The lower end of each charging handle is open where the cable comes out. Close it, and hold the cable's bend boot there.

Use the cable's axis, zero where it crosses the handle's end, positive outwards. The handle ends in a slanted oval 46 mm wide: its back edge is at +14, 24.8 mm from the axis, and its belly edge at −14.8, 25.4 mm from the axis. Inside, both halves of the handle give a 34.4 mm round seat at −9, with a lug on each side, 14 mm wide and 2 mm thick, reaching in to 13.3 mm from the axis. The boot has a 30 mm body and a 34 mm flange that must stop at −14. At −9 the body has a flat on each side, 12.8 mm from the axis, that clears the lugs. A separate clamp takes the cable's pull. Expect knocks and drops at −25 °C. 40,000 a year.

This end may hit the ground first, so I want a material that stays tough in the cold. Flame-retardant polycarbonate does, and it moulds well in a thin cup, with the tool opening along the cable's axis and a slide on each side for the spigot's windows.

The skin continues the handle's oval from the slanted seam and narrows to 43 mm at the outer end, with a 2.5 mm rounded rim. The walls are about 2.5 mm.

A spigot runs inwards to −14, 34 mm outside and 30 mm inside at its end, with 1° of draft. It centres the cap in the round seat, lets the boot's body through and stops the flange. Two windows, 14.3 × 2.2 mm, let the handle's lugs pass through the spigot. Once the halves close, the cap can neither pull out nor turn, and needs no screws.

The model, in CadQuery:

```python
"""Tail cap."""

import math
import cadquery as cq

DRAFT = 1
LEAN = math.tan(math.radians(DRAFT))
PLAY = 0.1
GRIP_ANGLE = 42
TAIL_BACK, TAIL_BELLY, TAIL_HALF = (203, -62), (148, -80), 23
TAIL = cq.Location((176, 0, -71), (0, 1, 0), 90 + GRIP_ANGLE)  # z along the cable, x towards the belly
TAIL_ROW = (TAIL_HALF, 2.4, [TAIL_BACK, TAIL_BELLY])
TAIL_CAP_ROWS = [TAIL_ROW, (21.5, 2.4, [(207, -67), (158, -87.5)])]
TAIL_ROOM_ROWS = [(20.7, 2.4, [(199.5, -62), (150, -78.5)]), (19.4, 2.4, [(202.5, -66.5), (158.5, -84.5)])]
SPIGOT_D = 34
SPIGOT_END = -14
LUG_AT = -9
LUG_W = 14
LUG_T = 2
BOOT_D = 30
STEPS = 25


def on_line(line, outline):
    """Points of a half outline (y, z), leaning in for draft and set at the x that the side view's line has at their height."""
    high, low, points = line[0][1], line[-1][1], []
    for y, z in outline:
        z -= y * LEAN * (2 * z - high - low) / (high - low)
        (x0, z0), (x1, z1) = next((pair for pair in zip(line, line[1:]) if z >= pair[1][1]), line[-2:])
        points.append(cq.Vector(x0 + (x1 - x0) * (z - z0) / (z1 - z0), y, z))
    return points


def grip_row(half, fullness, line):
    high, low, fine = line[0][1], line[-1][1], []
    for degrees in range(0, 181, 2):
        s, c, n = math.sin(math.radians(degrees)), math.cos(math.radians(degrees)), fullness if degrees < 90 else 2.4
        r = (abs(s) ** n + abs(c) ** n) ** (-1 / n)
        fine.append(cq.Vector(half * r * s, (high + low + (high - low) * r * c) / 2, 0))
    curve = cq.Edge.makeSpline(fine)
    return on_line(line, [curve.positionAt(i / STEPS).toTuple()[:2] for i in range(STEPS + 1)])


def rim(points):
    points = [cq.Vector(p.x, p.y if 0 < i < STEPS else 0, p.z) for i, p in enumerate(points)]
    return cq.Edge.makeSpline(points, parameters=list(range(STEPS + 1)))


def tail_cup(rows):
    rims = [rim(grip_row(*row)) for row in rows]
    cup = cq.Solid.makeLoft([cq.Wire.assembleEdges([r, r.mirror("XZ")]) for r in rims])
    return cq.Workplane(obj=cup.moved(TAIL.inverse))


def spigot_cone(diameter):
    return cq.Workplane(
        obj=cq.Solid.makeCone(diameter / 2, diameter / 2 + 40 * LEAN, 40, cq.Vector(0, 0, SPIGOT_END), cq.Vector(0, 0, 1))
    )


cup = tail_cup(TAIL_CAP_ROWS)
end = cup.faces("%PLANE").faces(">Z")
end_plane = cq.Plane(origin=end.val().Center(), xDir=(0, 1, 0), normal=end.val().normalAt())

# the spigot stops 1 mm short of the cap's outer end
below_end = cq.Workplane(end_plane).workplane(offset=-1).rect(120, 120).extrude(-80)
spigot = spigot_cone(SPIGOT_D).intersect(below_end)

lug_slot = cq.Workplane("XY", origin=(0, 0, LUG_AT)).box(LUG_W + 0.3, SPIGOT_D + 1, LUG_T + 2 * PLAY)

result = (
    end.edges()
    .fillet(2.5)
    .cut(tail_cup(TAIL_ROOM_ROWS))
    .union(spigot)
    .cut(spigot_cone(BOOT_D))
    .cut(lug_slot)
)
```
